One double gear is to serve five places in a toy's two gearboxes, so we need 500,000 a year. It turns freely on a fixed 2 mm steel shaft, in grease, and reduces 3:1 from a 12-tooth pinion.

All teeth are module 0.5, 20°. Mating pinions are shifted by +0.3 and wheels by −0.3.
- Input: 12 teeth at 11.92 mm centres, or 10 teeth at 11.42 mm. They cover at least the first 3.5 mm from the gear's back face.
- Output: 36, 42 or 44 teeth at 11.92, 13.42 or 13.92 mm. They lie between 3.7 and 8.0 mm.

The thrust faces are 8.4 mm apart. The worst load is 33 N on the output teeth, over 4 mm, when a child forces the mechanism against its slip clutch.

A 3:1 step from 12 teeth means a 36-tooth wheel, and the output centres leave 12 teeth for the pinion. Both are one acetal moulding, since acetal runs well on steel and keeps its size.

The wheel is 3 mm wide and the whole gear 8 mm long, which leaves 0.4 mm of end play. The bore is 2.15 mm. A groove 1.2 mm deep in the back thins the wheel to a 1.8 mm web, so it cools evenly and stays round. The gate lies on the floor of that groove, away from the teeth and 1.2 mm below the hub's end, which is a thrust face and must stay free of its stub.

The pinion is shifted out by 0.3, which thickens its roots. At 33 N, with a form factor of 0.3, they see 33 / (4 × 0.5 × 0.3) = 55 MPa. That is close to acetal's yield of about 65 MPa, so the overload has to be tested. The sum also leaves out a notch: in sharp corners the stress would be well above this. So the pinion's roots have a radius of 0.1 mm, which the wheels' tips clear. It still leaves a notch factor of about 1.4, or 55 × 1.4 = 77 MPa at the surface. That is above yield, so the test must show that the teeth neither crack nor stay bent.

The part in build123d (millimetres):

```python
"""Step gear."""

import math
from build123d import *

SHAFT_D = 2.0
FINE, COARSE, SHIFT, BACKLASH = 0.5, 0.8, 0.3, 0.1  # two modules; pinions are shifted out and wheels in; each tooth is thinned, in modules
PINION_T = 12
STEP_T = 36
STEP_GEAR_L = 8.0
ROOT_R = 0.1  # at the pinion's roots, against the notch of a sharp corner


def spot(axis, u, v, w):
    """The point (u, v) of a sketch that lies across the axis at w."""
    return Vector({"x": (w, u, v), "y": (u, w, v), "z": (u, v, w)}[axis])


def polar(centre, r, angle):
    return (centre[0] + r * math.cos(math.radians(angle)), centre[1] + r * math.sin(math.radians(angle)))


def outline(axis, corners, w, inset=0, least=0.5):
    """A closed sketch through corners (u, v) or (u, v, radius), moved in by inset."""
    points = [Vector(c[0], c[1]) for c in corners]
    turn = math.copysign(1, sum(a.cross(b).Z for a, b in zip(points, points[1:] + points[:1])))
    arcs = []
    for k, corner in enumerate(corners):
        a, b = (points[k] - points[k - 1]).normalized(), (points[(k + 1) % len(points)] - points[k]).normalized()
        bend = math.atan2(a.cross(b).Z, a.dot(b))
        tip = points[k] + Vector(-a.Y - b.Y, a.X + b.X) * (turn * inset / (1 + a.dot(b)))
        r = max(corner[2] - inset * math.copysign(1, bend * turn), least) if corner[2:] and corner[2] else 0
        reach = r * math.tan(abs(bend) / 2)
        middle = tip + (b - a).normalized() * (r / math.cos(bend / 2) - r) if r else tip
        arcs.append([spot(axis, p.X, p.Y, w) for p in (tip - a * reach, middle, tip + b * reach)])
    edges = []
    for arc, following in zip(arcs, arcs[1:] + arcs[:1]):
        if arc[0] != arc[2]:
            edges.append(Edge.make_three_point_arc(*arc))
        if arc[2] != following[0]:
            edges.append(Edge.make_line(arc[2], following[0]))
    return Wire(edges)


def turned(axis, at, profile):
    """A profile of (radius, place on the axis[, corner radius]) revolved about the axis through at."""
    face = Face(outline("y", profile, 0))
    return Plane(spot(axis, *at, 0), z_dir=spot(axis, 0, 0, 1)).location * Solid.revolve(face, 360, Axis.Z)


def socket(axis, at, d, a, b, lead=0.3, draft=0):
    """A seat from its mouth at a to b, where it is d across, with a lead-in."""
    way, mouth = math.copysign(1, b - a), d / 2 + abs(b - a) * math.tan(math.radians(draft))
    return turned(axis, at, [(0, a), (mouth + lead, a), (mouth, a + way * lead), (d / 2, b), (0, b)])


def cut(*solids):
    add(list(solids), mode=Mode.SUBTRACT)


def toothed(teeth, module, shift):
    """The outline of a 20 degree involute gear, with a tooth on +X. Only teeth of the coarse module, which this gear lacks, get rounded roots here."""
    pressure = math.radians(20)
    pitch = module * teeth / 2
    base, tip, root = pitch * math.cos(pressure), pitch + module * (1 + shift), pitch - module * (1.25 - shift)
    involute = lambda angle: math.tan(angle) - angle
    half = lambda r: math.degrees((math.pi / 2 + 2 * shift * math.tan(pressure) - BACKLASH) / teeth + involute(pressure) - involute(math.acos(base / max(r, base))))
    start, step, edges = max(base, root), 360 / teeth, []
    for k in range(teeth):
        rise, fall = ([polar((0, 0), r, k * step + side * half(r)) for r in (root, start, (start + tip) / 2, tip)] for side in (-1, 1))
        edges += [Edge.make_three_point_arc(*rise[1:]), Edge.make_line(rise[3], fall[3]), Edge.make_three_point_arc(*fall[:0:-1])]
        if module == COARSE:
            edges.append(Edge.make_three_point_arc(fall[1], polar((0, 0), root, (k + 0.5) * step), polar((0, 0), start, (k + 1) * step - half(start))))
            continue
        edges.append(Edge.make_line(fall[0], polar((0, 0), root, (k + 1) * step - half(root))))
        if start > root:
            edges += [Edge.make_line(*rise[:2]), Edge.make_line(*fall[:2])]
    return Face(Wire(edges))


def groove(r0, r1, a, b):
    """An annular recess that thins a wheel to its web."""
    return turned("z", (0, 0), [(r0, a), (r1, a), (r1 - 0.15, b), (r0 + 0.15, b)])


with BuildPart() as gear:
    extrude(toothed(PINION_T, FINE, SHIFT), STEP_GEAR_L, dir=(0, 0, 1))
    # The corners of the pinion's roots are its innermost edges, two in each gap
    upright = gear.edges().filter_by(Axis.Z)
    fillet(sorted(upright, key=lambda edge: math.hypot(edge.center().X, edge.center().Y))[:2 * PINION_T], ROOT_R)
    extrude(toothed(STEP_T, FINE, -SHIFT), 3, dir=(0, 0, 1))
    cut(groove(2.6, 6.8, 0, 1.2), socket("z", (0, 0), SHAFT_D + 0.15, 0, STEP_GEAR_L))

result = gear.part
```
